In a ball nut, this piece takes each ball out of the groove, over the shaft's crest and back into the groove one lead earlier. Take x outward from the screw's axis through the window's centre, z along the axis and y across.

1. Balls: 2.381 mm, on a 12.3 mm circle, unloaded here, at up to 0.85 m/s in either direction.
2. Groove: right-hand, lead 4 mm, crossing the window's centre plane at z = ±2 mm. Balls use the lower turn on the +y side and the upper turn on the −y side. The other two stretches are idle.
3. Shaft: 11.95 mm over its crests.
4. Nut: 12.8 mm bore; round window of 8 mm, widening to 8.5 mm beyond x = 9.2 mm; barrel radius 10.99 mm, which nothing may pass.
5. It goes in from the bore and must then stay put, inward and outward.
6. Grease and coolant mist, up to 60 °C.

We need 60,000 a year.

An S-shaped channel is awkward to mill and simple to mould, and 60,000 a year pays for the tool. PA6-GF30 is stiff, and it can be reshaped with heat once the piece is in place.

The channel is 2.54 mm wide and lifts the ball by 1.25 mm, which clears the crest by 0.23 mm at the top. It is open toward the shaft, with sides drafted by 8 degrees, so the core pulls straight out.

Two round lugs, 10.8 mm over their tips, reach into the idle stretches of groove. They set the angle and take the balls' outward push. The 7.9 mm body slips through the window from the bore. Its back is then staked hot into the 8.5 mm counterbore, where a 0.25 mm rim all round stops it sinking inward. The finished back lies 0.4 mm below the barrel.

The model, in CadQuery:

```python
"""Deflector. Drawn on +x, about the screw's axis. Its lugs hold it outward, and its staked head inward."""

import cadquery as cq
from math import atan, cos, degrees, pi, radians, sin

LEAD = 4
BALL_D = 2.381  # 3/32 inch; the size group is chosen to suit the lapped raceways, and sets the play
BALL_CIRCLE = 12.3
LEAD_ANGLE = degrees(atan(LEAD / (pi * BALL_CIRCLE)))
BARREL_D = 22
BORE_D = 12.8
WINDOW_D = 8
LEDGE_D, LEDGE_AT = 8.5, 9.2  # the window's counterbore, and its floor from the screw's axis
DEFLECTOR_D = WINDOW_D - 0.1  # its back is staked hot into the window's counterbore
DEFLECTOR_SINK = 0.4  # under the barrel's face
RETURN_ANGLE = 26  # the S reaches so far to each side
RETURN_LIFT = 1.25  # takes a ball over the crest
CHANNEL_D, CHANNEL_DRAFT = 2.54, 8
LUG_D, LUG_SPAN, LUG_DRAFT = BALL_D, 10.8, 2
LUG_FOOT = 4  # from the screw's axis


def one_turn(diameter):
    """One turn of a round section along the groove."""
    tilt = radians(LEAD_ANGLE)
    across = cq.Plane(origin=(0, 0, 0), xDir=(1, 0, 0), normal=(0, -cos(tilt), -sin(tilt)))
    helix = cq.Wire.makeHelix(LEAD, LEAD, BALL_CIRCLE / 2)
    return (
        cq.Workplane(across)
        .moveTo(BALL_CIRCLE / 2, 0)
        .circle(diameter / 2)
        .sweep(cq.Workplane(obj=helix), isFrenet=True)
    )


def ball_centre(angle):
    """A point of a circuit whose deflector lies on +x: over the crest in an S, then along the groove."""
    over = radians(90) * sin(radians(90) * max(-1, min(1, angle / RETURN_ANGLE)))
    r = BALL_CIRCLE / 2 + RETURN_LIFT * cos(over)
    return cq.Vector(r * cos(radians(angle)), r * sin(radians(angle)), LEAD * (angle / 360 - sin(over) / 2))


def channel():
    """The deflector's S-channel: a U that is open toward the shaft."""
    r, end = CHANNEL_D / 2, radians(90 - CHANNEL_DRAFT)
    x, y = r * cos(end), r * sin(end)
    foot_x, foot_y = x - r * sin(end), y + r * cos(end)
    section = (
        cq.Workplane("XY")
        .moveTo(x, -y)
        .threePointArc((r, 0), (x, y))
        .lineTo(foot_x, foot_y)
        .lineTo(foot_x, -foot_y)
        .close()
        .val()
    )
    sections = []
    for angle in range(-56, 57, 4):
        ahead = (ball_centre(angle + 0.1) - ball_centre(angle - 0.1)).normalized()
        plane = cq.Plane(origin=ball_centre(angle), xDir=cq.Vector(1, 0, 0) - ahead * ahead.x, normal=ahead)
        sections.append(section.moved(cq.Location(plane)))
    return cq.Workplane(obj=cq.Solid.makeLoft(sections))


def barrel(diameter):
    """A cylinder about the screw's axis, with its seam on -x."""
    return cq.Workplane("XY").cylinder(2 * WINDOW_D, diameter / 2).rotate((0, 0, 0), (0, 0, 1), 180)


head_d = LEDGE_D
sink = DEFLECTOR_SINK

# Two lugs lie in idle stretches of the nut's groove: they key it and take the balls' push
lug_room = (
    cq.Workplane("YZ", origin=(LUG_FOOT, 0, 0))
    .rect(LUG_SPAN, WINDOW_D)
    .extrude(BARREL_D / 2, taper=LUG_DRAFT)
)
lug = one_turn(LUG_D).translate((0, 0, LEAD / 2)).intersect(lug_room)

body = cq.Workplane("YZ").circle(DEFLECTOR_D / 2).extrude(BARREL_D / 2)
head = cq.Workplane("YZ", origin=(LEDGE_AT, 0, 0)).circle(head_d / 2).extrude(BARREL_D / 2)

result = (
    lug.union(lug.rotate((0, 0, 0), (1, 0, 0), 180))
    .union(body)
    .union(head)
    .intersect(barrel(BARREL_D - 2 * sink))
    .cut(barrel(BORE_D))
    .cut(channel())
)
```
